On top of a vertical ram, one bracket must take the drive belt's pull, meet the end stops and lead the energy chain. Measure from the ram's axis on its cap, a 60 mm square: M4 screws at (24.5, ±24.5) hold the cap and may hold the bracket too, and a cylinder's rod comes up through a 16 mm hole in the centre. The belt's back runs upright at x 78.6, y 25; its clamp, 60 x 26 mm with M3 screws 50 x 18 mm apart, sits 6 to 67 mm below the cap's top. Buffers 20 mm across meet the bracket from above and below at x 91, y -13 and -29. The chain's bracket lies on the plane x 0 at y 74, with M3 screws 20 and 34 mm up. The belt pulls 200 N, a buffer pushes 325 N. A wall stands at x 118. 300 a year.

Three jobs in three directions suit one folded sheet: a flat plate on the cap, a flange down for the belt, and a tab up for the chain. It is 4 mm S355, laser-cut, folded twice, tapped and zinc-plated. The plate starts at x 12, clear of the rod's hole, and the chain's tab passes beside the cap.

The belt flange is 32 mm wide, so the 26 mm clamp lies fully on it. A 44 mm tongue runs out to x 100, in line with both buffers and 18 mm short of the wall.

The buffers set the thickness. 325 N at 61 mm from the cap's edge is 19.8 N m; if only 60 mm of the plate's width carries it, that is 124 MPa. The same blow from above pries the two M4 screws over the cap's edge, only 5.5 mm away: 1.8 kN each. That is the joint to watch, though still well under an M4's proof load.

CAD program (FreeCAD, mm):

```python
"""Z belt arm. The origin is on the ram's axis, 948 below the cap's top; z points up."""

import math
import FreeCAD as App
import Part
from FreeCAD import Vector

EAR_X = (59, 71)
RAM_Z = (-16, 940)
RAM_CAP_T = 8
RAM_SCREW_PITCH = 49
FRAME_Z = (175, 1039)
T5_PITCH, T5_BACK = 5, 0.5
DRIVE_TEETH = 20
DRIVE_R = DRIVE_TEETH * T5_PITCH / math.tau
BLOCK_Y = (-40, 28)
CLAMP_L = 60
CLAMP_W = 26
ARM_T = 4
Z_BELT_XY = (95, 25)
Z_CLAMP = 167.5
Z_CHAIN_HEIGHT, Z_CHAIN_RADIUS = 15, 28
CHAIN_END_L = 30
CHAIN_HOLES = (8, 22)
Z_CHAIN_Y, Z_CHAIN_Z = 74, (690, 990)
CLEARANCE = {3: 3.4, 4: 4.5, 5: 5.5, 6: 6.6, 8: 9}
X, Y, Z = Vector(1, 0, 0), Vector(0, 1, 0), Vector(0, 0, 1)


def outline(corners):
    """A face through corners (u, v, radius)."""
    points, arcs, ends = [Vector(c[0], c[1], 0) for c in corners], [], []
    for k, point in enumerate(points):
        back = (points[k - 1] - point).normalize()
        on = (points[(k + 1) % len(points)] - point).normalize()
        half, r = back.getAngle(on) / 2, corners[k][2] if len(corners[k]) > 2 else 0
        start, end = point + back * (r / math.tan(half)), point + on * (r / math.tan(half))
        ends.append((start, end))
        if r:
            middle = point + (back + on).normalize() * (r / math.sin(half) - r)
            arcs.append([Part.Arc(start, middle, end).toShape()])
        else:
            arcs.append([])
    edges = []
    for k, arc in enumerate(arcs):
        edges += [Part.LineSegment(ends[k - 1][1], ends[k][0]).toShape()] + arc
    return Part.Face(Part.Wire(edges))


BELT_BACK = DRIVE_R + T5_BACK
ARM_Z = RAM_Z[1] + RAM_CAP_T
Z_GRIP_Z = FRAME_Z[1] - BLOCK_Y[0] - Z_CLAMP
Z_CHAIN_X = EAR_X[1] - (2 * Z_CHAIN_RADIUS + Z_CHAIN_HEIGHT)
Z_ARM_X, Z_ARM_FRONT, Z_ARM_END = Z_BELT_XY[0] - BELT_BACK, 12, 100
Z_ARM_Y, Z_TONGUE_Y, Z_TAB_Y = (Z_BELT_XY[1] - 16, Z_BELT_XY[1] + 16), (-42, 2), (34, 60)


def make_z_belt_arm():
    """Its tongue meets the buffers at both ends of the ram's travel, and its tab carries the chain"""
    top = ARM_Z + ARM_T
    # sections of the folded sheet, as (x, z, radius)
    belt_side = [(Z_ARM_X, ARM_Z - 68), (Z_ARM_X, top, 2 * ARM_T), (Z_ARM_FRONT, top),
                 (Z_ARM_FRONT, ARM_Z), (Z_ARM_X - ARM_T, ARM_Z, ARM_T), (Z_ARM_X - ARM_T, ARM_Z - 68)]
    chain_side = [(Z_ARM_FRONT, top), (Z_CHAIN_X, top, ARM_T), (Z_CHAIN_X, Z_CHAIN_Z[1]),
                  (Z_CHAIN_X - ARM_T, Z_CHAIN_Z[1]), (Z_CHAIN_X - ARM_T, ARM_Z, 2 * ARM_T), (Z_ARM_FRONT, ARM_Z)]
    pieces = []
    for corners, (near, far) in ((belt_side, Z_ARM_Y), (chain_side, Z_TAB_Y)):
        section = outline(corners).rotated(Vector(), X, 90).translated(Y * near)
        pieces.append(section.extrude(Y * (far - near)))

    tongue = outline([(Z_ARM_FRONT, Z_TONGUE_Y[0], 3), (Z_ARM_END, Z_TONGUE_Y[0], 3), (Z_ARM_END, Z_TONGUE_Y[1], 3),
                      (64, Z_TONGUE_Y[1], 3), (64, Z_ARM_Y[0], 3), (70, Z_ARM_Y[0]), (70, Z_ARM_Y[1]),
                      (45, Z_ARM_Y[1], 3), (26, Z_TAB_Y[1], 3), (Z_ARM_FRONT, Z_TAB_Y[1])])
    pieces.append(tongue.translated(Z * ARM_Z).extrude(Z * ARM_T))

    pieces.append(Part.makeBox(ARM_T, Z_CHAIN_Y + 8 - Z_TAB_Y[0], CHAIN_END_L - 1,
                               Vector(Z_CHAIN_X - ARM_T, Z_TAB_Y[0], Z_CHAIN_Z[1] - CHAIN_END_L + 1)))
    arm = pieces[0].multiFuse(pieces[1:]).removeSplitter()

    # ram screws
    holes = [Part.makeCylinder(CLEARANCE[4] / 2, ARM_T, Vector(RAM_SCREW_PITCH / 2, v * RAM_SCREW_PITCH / 2, ARM_Z), Z)
             for v in (-1, 1)]
    # belt clamp screws
    holes += [Part.makeCylinder(3 / 2, ARM_T, Vector(Z_ARM_X - ARM_T, Z_BELT_XY[1] + v * (CLAMP_W - 8) / 2,
                                                     Z_GRIP_Z + u * (CLAMP_L - 10) / 2), X)
              for u in (-1, 1) for v in (-1, 1)]
    # chain screws
    holes += [Part.makeCylinder(3 / 2, ARM_T, Vector(Z_CHAIN_X - ARM_T, Z_CHAIN_Y, Z_CHAIN_Z[1] - d), X)
              for d in CHAIN_HOLES]
    return arm.cut(holes)


result = make_z_belt_arm()
Part.show(result)
```
